This frame stands across an aircraft's pod, square to the wing, and hangs the pod from the wing's two front M6 screws. With the middle of the wing's flat underside as datum, the screws lie 60 mm to each side and 26 mm up, the fairing above leaves room to 49 mm up and 118 mm to each side, servo leads cross 20 mm up near the middle, a fuel tank 200 mm wide passes from 36 to 186 mm down, a floor's underside lies 193 mm down, two 12 mm gear webs arrive 53 mm to each side with tenons 203 mm down, and a gear plate 118 mm wide has its top 213 mm down; the pod is about 256 mm wide inside. Each screw brings 530 N at 4 g, the gear box twists with up to 370 N m, shared with a second frame, petrol may spill, and 150 are made a year.

One flat piece can join wing, pod shell and landing gear. It is laser-cut from 6 mm birch plywood, and needs a two-pack varnish to keep petrol and oil out.

At the screws 530 N bears on 6 x 6 mm, or 15 MPa. The holes are 6.6 mm for easy rigging. The top rises almost to the fairing, so there is wood all round each screw.

The large opening lets the tank through and leaves a rim 17 mm wide along the shell for gluing. A smaller window of 76 x 48 mm passes the leads and stays 19 mm from the screw holes.

Below the floor the frame is solid except for the gear's joints: two slots of 12.2 x 8.6 mm for the webs' tenons and a notch for the plate. The slots allow for the 4° at which the webs meet the frame.

CAD program (OpenSCAD, mm):

```openscad
// Wing frame. Rises into the root fairing and takes the wing's two front screws.

$fn = 96;

PITCH = 4;  // nose-up attitude on the wheels
SEAM = 0.15;  // bond line between two skins
GLUE = 0.1;  // bond line round a rib or frame
SLOT = 0.2;  // play of a tenon in its slot
FRAME_PLY = 6;
HARD_PLY = 9;
BLOCK_PLY = 12;
// the pod near the wing: y, half width, top, bottom, fullness above and below the widest line
POD = [[660, 137, 574, 288, 2.6, 4.5], [820, 132, 562, 283, 3.3, 4.6], [885, 129, 556, 281, 3.6, 4.6],
       [1000, 122, 548, 277, 4, 4.6], [1260, 105, 540, 268, 4.2, 4.6]];
POD_MID = 398;  // height of the widest line
KEEL = 1.3;  // draft to each side of the seam in pod, canopy and cowl
POD_WALL = 1.3;
FLOOR_Z = 315;
FRAME_W = 17;  // width of the frames' rims
BAY_TOP = 478;  // top of the tank's way
WING_Y = 815;
WING_Z = 512;
UPPER_ARCS = [[10, 52], [750, 1], [60, 12], [140, 11], [324, 14], [656, 10]];  // radius and turn, from the leading edge
LOWER_ARCS = [[600, 4], [170, 7], [40, 6], [750, 1], [7, 72]];  // from the flat underside forward
NOTCH_HALF = 120;
NOTCH_Y = 69;
FRONT_BOLT_X = 60;
FRONT_BOLT_Z = 26;
BOW_Y = 1052;
BOW_W = 95;
BOW_SLOPE = 2;
BOW_SPACER = 4;  // height
GEAR_PLATE_HALF = 59;
GEAR_FRONT_TENON = 8;
GEAR_WEB_X = GEAR_PLATE_HALF - BLOCK_PLY / 2;
GEAR_FRONT_Z = FLOOR_Z - 10;

// The frame's place in the aircraft: its middle, its y and its z
UP = [0, sin(PITCH), cos(PITCH)];
AHEAD = [0, -cos(PITCH), sin(PITCH)];
WING_FRAME = [0, WING_Y, WING_Z] - (NOTCH_Y - FRAME_PLY / 2) * AHEAD;
FACES = [-FRAME_PLY / 2, FRAME_PLY / 2];

RATES = [for (k = [0 : len(POD) - 2]) (POD[k + 1] - POD[k]) / (sqrt(POD[k + 1][0]) - sqrt(POD[k][0]))];
TANGENTS = [for (k = [0 : len(POD) - 1])
    let (p = RATES[max(k - 1, 0)], q = RATES[min(k, len(RATES) - 1)])
    [for (i = [0 : 5]) p[i] * q[i] > 0 ? 2 * p[i] * q[i] / (p[i] + q[i]) : 0]];

// The row at y, on curves through the given rows that never overshoot; they run over the root of y.
function faired(y) =
    let (k = max([for (i = [0 : len(POD) - 2]) if (i == 0 || POD[i][0] <= y) i]),
         step = sqrt(POD[k + 1][0]) - sqrt(POD[k][0]),
         t = (sqrt(y) - sqrt(POD[k][0])) / step)
    (1 + 2 * t) * pow(1 - t, 2) * POD[k] + t * pow(1 - t, 2) * step * TANGENTS[k]
    + t * t * (3 - 2 * t) * POD[k + 1] + t * t * (t - 1) * step * TANGENTS[k + 1];

// Keeps the wall even at the corners.
function fullness(power, wall, half) =
    let (corner = pow(2, -1 / power))
    -ln(2) / ln(corner + (corner - cos(45)) * wall / max(half, 5 * wall, 1));

// Half width, height above and below the widest line, and fullness at y, one wall inside the skin.
function section(y, wall) =
    let (near = [for (a = [-12 : 6 : 12]) [faired(y - wall * sin(a)), wall * cos(a)]],
         half = min([for (n = near) n[0][1] - n[1]]),
         row = faired(y))
    [half,
     min([for (n = near) n[0][2] - POD_MID - n[1]]),
     min([for (n = near) POD_MID - n[0][3] - n[1]]),
     fullness(row[4], wall, half),
     fullness(row[5], wall, half)];

// Positive outside the hull, negative inside.
function outside(p, wall) =
    let (s = section(p[1], wall),
         upper = p[2] > POD_MID,
         power = upper ? s[3] : s[4],
         high = (upper ? s[1] : s[2]) - min(abs(p[0]), s[0]) * tan(KEEL))
    pow(abs(p[0] / s[0]), power) + pow(abs((p[2] - POD_MID) / high), power) - 1;

// How far it is from a point inside the hull to its skin.
function reach(start, toward, wall, near = 0, far = 400) =
    far - near < 0.004 ? near :
    let (middle = (near + far) / 2, out = outside(start + toward * middle, wall) > 0)
    reach(start, toward, wall, out ? near : middle, out ? middle : far);

// Arcs that turn clockwise one after the other, each as [centre, radius, last heading].
function left_of(heading) = [-sin(heading), cos(heading)];
function tangent_arcs(start, heading, turns, k = 0) =
    k == len(turns) ? [] :
    let (radius = turns[k][0],
         last = heading - turns[k][1],
         centre = start - radius * left_of(heading))
    concat([[centre, radius, last]], tangent_arcs(centre + radius * left_of(last), last, turns, k + 1));
function arc_end(arc, inset = 0) = arc[0] + (arc[1] - inset) * left_of(arc[2]);

NOSE = arc_end(tangent_arcs([0, 0], 180, LOWER_ARCS)[len(LOWER_ARCS) - 1]);  // the leading edge, seen from where the underside turns flat

// Height of the wing's upper side at y, inset from the skin.
function wing_z(y, inset) =
    let (arcs = tangent_arcs([0, NOSE[1] + SEAM], 90, UPPER_ARCS),
         arc = [for (a = arcs) if (arc_end(a, inset)[0] >= y) a][0])
    arc[0][1] + sqrt(pow(arc[1] - inset, 2) - pow(y - arc[0][0], 2));

// How high the frame reaches, at z = face, under the plane through origin.
function meets(origin, normal, face = 0) =
    (origin - WING_FRAME - face * AHEAD) * normal / (UP * normal);
function meets_level(z, face = 0) = meets([0, 0, z], [0, 0, 1], face);

// The outline of the frame, bonded to the pod's skin.
module frame_outline(inset = 0) {
    middle = (POD_MID - WING_FRAME[2]) * cos(PITCH);
    half = [for (a = [-90 : 90])
        let (r = min([for (face = FACES)
            reach(WING_FRAME + middle * UP + face * AHEAD, [cos(a), 0, 0] + sin(a) * UP, POD_WALL + GLUE + inset)]))
        [r * cos(a), middle + r * sin(a)]];
    polygon(concat(half, [for (k = [len(half) - 2 : -1 : 1]) [-half[k][0], half[k][1]]]));
}

module band(low, high) {
    translate([-200, low]) square([400, high - low]);
}

module opening() {
    low = min([for (face = FACES) meets_level(FLOOR_Z - GLUE / 2, face)]);
    high = min([for (face = FACES) meets_level(BAY_TOP, face)]);
    intersection() {
        frame_outline(FRAME_W);
        band(low, high);
    }
}

module gear_notch() {
    normal = [0, sin(BOW_SLOPE), cos(BOW_SLOPE)];
    // rear edge of the landing gear's bow, under the pod's belly
    bow = [0, BOW_Y, faired(BOW_Y - BOW_W / 2)[3] - BOW_W / 2 * tan(BOW_SLOPE) - GLUE];
    plate_top = bow + (BOW_SPACER + HARD_PLY + GLUE / 2) * normal;
    top = max([for (face = FACES) meets(plate_top, normal, face)]);
    width = 2 * GEAR_PLATE_HALF + SLOT;
    translate([-width / 2, top - 30]) square([width, 30]);
}

module wall() {
    difference() {
        union() {
            intersection() {
                frame_outline();
                band(-400, -SEAM);
            }
            translate([-NOTCH_HALF + 4.5, -5])
                square([2 * NOTCH_HALF - 9, 5 + wing_z(NOTCH_Y - FRAME_PLY, POD_WALL + GLUE)]);
        }
        opening();
        gear_notch();
        for (side = [1, -1]) {
            translate([side * GEAR_WEB_X, meets_level(GEAR_FRONT_Z)])
                square([BLOCK_PLY + SLOT, GEAR_FRONT_TENON + FRAME_PLY * tan(PITCH) + SLOT], center = true);
            translate([side * FRONT_BOLT_X, FRONT_BOLT_Z]) circle(d = 6.6);
        }
        translate([0, 6]) offset(r = 12) square([76 - 24, 48 - 24], center = true);
    }
}

translate([0, 0, -FRAME_PLY / 2]) linear_extrude(FRAME_PLY) wall();
```
